Two inductive switches, plain cylinders 4 mm in diameter, have to be held upright against the end of a gripper's cylinder. Users fit them, slide them up or down to set them, and lock them; some grippers run with none.

Datum: the cylinder's flat end face, on its centre line, 4.8 mm above the base. The switches' centre lines are 4.6 mm to each side. The face offers one M2 thread, 2.9 mm deep, at 4.4 mm above the datum, and a 2 mm dowel standing 2 mm out at 1.6 mm above it. The cylinder is 16 mm wide and ends 7.2 mm above the datum; jaw parts pass over that level, so stay below it. Keep within 7 mm of the face.

There is no load but the switches' cables. The switches' bodies must not be crushed. 2,000 a year.

One screw has to fix the holder and lock both switches, so I let the cylinder's face be the other half of the clamp. Each switch lies in an open seat of 4.1 mm width that is 3.9 mm deep. The switch stands 0.1 mm proud, and tightening the screw presses it on the face. The screw's whole pull goes through the two switches: at an M2's usual 0.3 N m that is 0.3 / (0.2 x 0.002) = 750 N, or 375 N on each, which can crush them. The user's instructions must therefore limit this screw to 0.05 N m, which puts about 60 N on each switch and still holds it against the pull of its cable. Loosening the same screw frees both for setting.

That last need sets the seats' width: a 4 mm switch has no play in a 4 mm seat, and the anodising narrows it further, so the switch would jam. At 4.1 mm it has 0.1 mm of play, less the anodising, and slides.

The screw is midway between the seats, so both get the same pressure. The dowel below it keeps the block from turning about the screw.

The block is 5.2 x 16 x 7.2 mm, milled from 6061-T6 bar in two set-ups and anodised black. Behind each seat 1.3 mm of metal remains. The screw's seat is 2.5 mm deep, so its head lies 0.5 mm below the outside, and an M2 x 5 screw then reaches 2.3 mm into the cylinder.

CAD program (FreeCAD, mm):

```python
"""Sensor holder."""

import FreeCAD as App
import Part
from FreeCAD import Vector

WIDTH = 16
BREAK = 0.2  # broken edges of the outer face
LEAD_IN = 0.3
M2_CLEAR = 2.2
M2_SEAT_D = 4.1
DOWEL_D = 2
DOWEL_SLIP_D = 2.05
DOWEL_SLIP_DEPTH = 2.3
HOLDER_T, HOLDER_H, HOLDER_CHAMFER = 5.2, 7.2, 0.45
SEAT_W, SENSOR_X, SENSOR_Y = 4.1, 1.85, 4.6  # open seats, 0.1 wider than the 4 mm switches, which slide in them, and 0.1 shallower, to clamp them
HOLDER_SCREW_Z, HOLDER_SCREW_SEAT, HOLDER_DOWEL_Z = 4.4, 2.5, 1.6


def bore(origin, way, d, depth, mouth=0.0):
    """Cutter for a flat-bottomed hole that runs from origin along way; mouth is the diameter of its 90 degree countersink."""
    cutter = Part.makeCylinder(d / 2, depth, origin, way)
    if mouth:
        cutter = cutter.fuse(Part.makeCone(mouth / 2, d / 2, (mouth - d) / 2, origin, way))
    return cutter


def dowel_socket(origin, way):
    return bore(origin, way, DOWEL_SLIP_D, DOWEL_SLIP_DEPTH, DOWEL_D + 2 * LEAD_IN)


def sensor_seat(y):
    """Cutter for a round-ended seat, open at the inner face."""
    r = SEAT_W / 2
    a, b = Vector(-SENSOR_X, y - r, 0), Vector(SENSOR_X, y - r, 0)
    c, d = Vector(SENSOR_X, y + r, 0), Vector(-SENSOR_X, y + r, 0)
    outline = Part.Wire([
        Part.LineSegment(a, b).toShape(),
        Part.Arc(b, Vector(SENSOR_X + r, y, 0), c).toShape(),
        Part.LineSegment(c, d).toShape(),
        Part.LineSegment(d, a).toShape(),
    ])
    return Part.Face(outline).extrude(Vector(0, 0, HOLDER_H))


holder = Part.makeBox(HOLDER_T, WIDTH, HOLDER_H, Vector(0, -WIDTH / 2, 0))
holder = holder.makeChamfer(HOLDER_CHAMFER, [e for e in holder.Edges if e.BoundBox.XLength > HOLDER_T - 0.01])
holder = holder.makeChamfer(BREAK, [e for e in holder.Edges if e.CenterOfMass.x > HOLDER_T - 0.01])
for y in (-SENSOR_Y, SENSOR_Y):
    holder = holder.cut(sensor_seat(y))

screw = Vector(HOLDER_T, 0, HOLDER_SCREW_Z)
holder = holder.cut(bore(screw, Vector(-1, 0, 0), M2_SEAT_D, HOLDER_SCREW_SEAT))
holder = holder.cut(bore(screw, Vector(-1, 0, 0), M2_CLEAR, HOLDER_T))
holder = holder.cut(dowel_socket(Vector(0, 0, HOLDER_DOWEL_Z), Vector(1, 0, 0)))

result = holder.removeSplitter()
Part.show(result)
```
